We need the moving half of a hinge for a film carriage's gate. Two bought friction hinges hold the gate wherever it is left, and this part connects them to it.

From the hinge axis, the gate's outer face is 10 mm away, the base plate 12 mm below, and a fixed rest 12 mm outward. Two lugs on the base stand 236 mm apart. A friction hinge is pressed in through each lug, and its knurled sleeve, 16 mm in diameter and 50 mm long, must sit fast in your part. Each sleeve passes on up to 10 N m. The gate is folded steel sheet, 235 mm wide, and turns through 90 degrees.

Both sleeves must share one axis, or the gate binds. Quantity: 40 a year.

Two short barrels would hold the sleeves, but each would have to be lined up on its own during welding. One tube over the whole width gives both seats at once and stiffens the gate's lower edge.

It is sawn from mild steel tube of 20 x 2.5 mm to a length of 235 mm, which leaves 0.5 mm at each lug. With 20 mm outside, it touches the gate's face for welding and turns 2 mm clear of the base and the rest.

Welding pulls the tube a little out of line. So the bore starts at 15 mm and is drilled and reamed to 16 mm from both ends afterwards, true to the hinge axis. The wall that remains is 2 mm. Under 10 N m its shear stress is about 11 MPa.

CAD program (CadQuery, mm):

```python
"""Gate knuckle, stood on end: the hinge axis, level in use, is z here, and z = 0 lies 85 mm from one end."""

import cadquery as cq

GATE_Y = (-85, 150)
KNUCKLE = 20
TORQUE_HINGE = (16, 50, 17)  # sleeve, its length, head; two of them hold the gate's 18 N m wherever it is left

result = (
    cq.Workplane("XY")
    .workplane(offset=GATE_Y[0])
    .circle(KNUCKLE / 2)
    .circle(TORQUE_HINGE[0] / 2)
    .extrude(GATE_Y[1] - GATE_Y[0])
)
```
